Close the gearbox of a swinging wheel arm, and give the arm its outer pivot. Left and right arms are mirror images and should share one lid. Datum: the motor's axis at its mounting face; z runs into the box, x toward the wheel axle.
- The tub's rim is at z 15: two arcs of radius 18.15 mm, 57 mm apart, with tangents. Screw bosses for 2.2 mm screws: (−12.5, 0) and (47.5, ±15.9).
- Two steel gear pins, 2 mm, at x 19 and 38, end at z 17.1 and need holding there.
- The gear on the first pin ends at z 10.5 and must not climb. The others end at z 14.7.
- The pivot seat is on the motor's axis: an 8.3 mm hole through a wall that reaches from z 19.5 to 21.6.
- Pivot load 30 N, over 27° of swing.
- Dust and hair outside.
- 100,000 a year.

One moulded plate does four jobs here. It is symmetrical about the x axis, so the same tool serves both arms. I choose PC-ABS because the pivot takes knocks.

The plate is 1.8 mm thick and flush with the tub's rim. Blind 2.06 mm holes reach z 17.4, so the pins are shut in without glue, and small bosses on the outside give those holes their depth. Over the first pin a 5 mm post reaches down to z 10.75 and leaves its gear 0.25 mm of play.

The pivot is an 8 mm journal behind an 11 mm collar. The collar ends at z 19.35, 0.15 mm from the wall, and sets the arm's end play. The stub is cored to 4.8 mm, which leaves the journal a wall of 1.6 mm. The collar's wall is still 3.1 mm, against 1.8 mm in the plate, and will sink a little; that is out of sight, and a slightly hollow end face only adds to the end play. With 30 N acting 2 mm out, the hollow section sees 60 / 44 = 1.4 MPa. The mould needs no slides.

The model, in build123d:

```python
"""Wheel arm lid."""

import math
from build123d import *

DRAFT = 0.7
PIN_DRAFT = 0.55
PILOT = 2.4
FINE_CLEAR = 2.4


def sin(angle):
    return math.sin(math.radians(angle))


def cos(angle):
    return math.cos(math.radians(angle))


def lean(height, angle=DRAFT):
    return height * math.tan(math.radians(angle))


def polar(radius, angle, at=(0, 0)):
    return at[0] + radius * cos(angle), at[1] + radius * sin(angle)


STAGE = 19  # centre distance of 13 and 50 teeth, with 0.1 for moulded teeth
REACH = 3 * STAGE
BOX_R = 18.3
BOX_DEPTH = 15
LID_T = 1.8
LID_Z = BOX_DEPTH + LID_T
PLANES = (2.5, 6.7, 10.8)  # where the wheels of the three stages begin
ARM_SCREWS = [(-12.5, 0), (47.5, -15.9), (47.5, 15.9)]
PIN_END = 17.1
PIN_HOLE = 2.06
ARM_Y = 120.5
WELL = (-65.8, 50.3, 99.5, 140)


def outline(corners):
    """A polygon; a third number rounds that corner."""
    with BuildSketch() as sketch:
        points = [corner[:2] for corner in corners]
        area = sum(a[0] * b[1] - b[0] * a[1] for a, b in zip(points, points[1:] + points[:1]))
        Polygon(*(points if area > 0 else points[::-1]), align=None)
        for x, y, radius in (corner for corner in corners if len(corner) > 2 and corner[2]):
            fillet(sketch.vertices().sort_by_distance((x, y, 0))[0], radius)
    return sketch.sketch


def link(a, b, ra, rb=None):
    """Two circles and their outer tangents."""
    rb = rb or ra
    way = math.degrees(math.atan2(b[1] - a[1], b[0] - a[0]))
    turn = math.degrees(math.acos((ra - rb) / math.dist(a, b)))
    with BuildSketch() as sketch:
        with BuildLine():
            first = ThreePointArc(polar(ra, way + turn, a), polar(ra, way + 180, a), polar(ra, way - turn, a))
            second = ThreePointArc(polar(rb, way - turn, b), polar(rb, way, b), polar(rb, way + turn, b))
            Line(first @ 1, second @ 0)
            Line(second @ 1, first @ 0)
        make_face()
    return sketch.sketch


def prism(sketch, z0, z1, angle=DRAFT):
    """The sketch at z0, extruded to z1; the sides lean in by the angle, or out if it is negative."""
    with BuildPart() as part:
        with BuildSketch(Plane.XY.offset(z0)):
            add(sketch)
        extrude(amount=z1 - z0)
        if angle:
            draft(part.faces().filter_by(Plane.XY, reverse=True), Plane((0, 0, z0), z_dir=(0, 0, z1 - z0)), angle)
    return part.part


def turned(profile, at=(0, 0), start=0, sweep=360):
    """A profile of (radius, z) revolved about an upright axis."""
    with BuildPart() as part:
        with BuildSketch(Plane.XZ.rotated((0, 0, start))):
            add(outline(profile))
        revolve(axis=Axis.Z, revolution_arc=sweep)
    return Pos(*at) * part.part


def post(x, y, z0, z1, diameter, angle=DRAFT):
    return turned([(0, z0), (diameter / 2, z0), (diameter / 2 - lean(abs(z1 - z0), angle), z1), (0, z1)], (x, y))


def pin(x, y, z0, z1, diameter):
    return post(x, y, z0, z1, diameter, 0)


def pilot(x, y, z0, z1, diameter=PILOT, angle=PIN_DRAFT):
    """A hole from z0 to z1 with a lead-in at its mouth."""
    way = math.copysign(0.3, z1 - z0)
    return turned([(0, z0), (diameter / 2 + 0.3, z0), (diameter / 2, z0 + way), (diameter / 2 - lean(abs(z1 - z0 - way), angle), z1), (0, z1)], (x, y))


def bore(x, y, z0, z1, diameter):
    return pilot(x, y, z0, z1, diameter, 0)


def join(*solids):
    add(list(solids))


def cut(*solids):
    add(list(solids), mode=Mode.SUBTRACT)


def arm_outline(inset=0.0):
    return link((0, 0), (REACH, 0), BOX_R - inset)


def gearbox_lid(shape, screws, pins, collar, stub):
    """A lid with a spacer over the first gear, and the stub on which the box pivots: diameter and end of its collar and its journal."""
    spacer = PLANES[0] + 8.25
    with BuildPart() as lid:
        join(prism(shape(0.15), BOX_DEPTH, LID_Z, 0), post(pins[0], 0, BOX_DEPTH, spacer, 5), post(0, 0, LID_Z, stub[1], stub[0], PIN_DRAFT),
             *[post(x, 0, LID_Z, PIN_END + 1.4, 4.8) for x in pins])
        if collar:
            join(pin(0, 0, LID_Z, collar[1], collar[0]))
        cut(*[pin(x, y, BOX_DEPTH, LID_Z, FINE_CLEAR) for x, y in screws], *[bore(x, 0, mouth, PIN_END + 0.3, PIN_HOLE) for x, mouth in zip(pins, (spacer, BOX_DEPTH))],
            post(0, 0, BOX_DEPTH, stub[1] - 1.5, stub[0] - 3.2))
    return lid.part


shoulder = WELL[3] - 0.15 - ARM_Y

result = gearbox_lid(arm_outline, ARM_SCREWS, (STAGE, 2 * STAGE), (11, shoulder), (8, shoulder + 2.8))
```
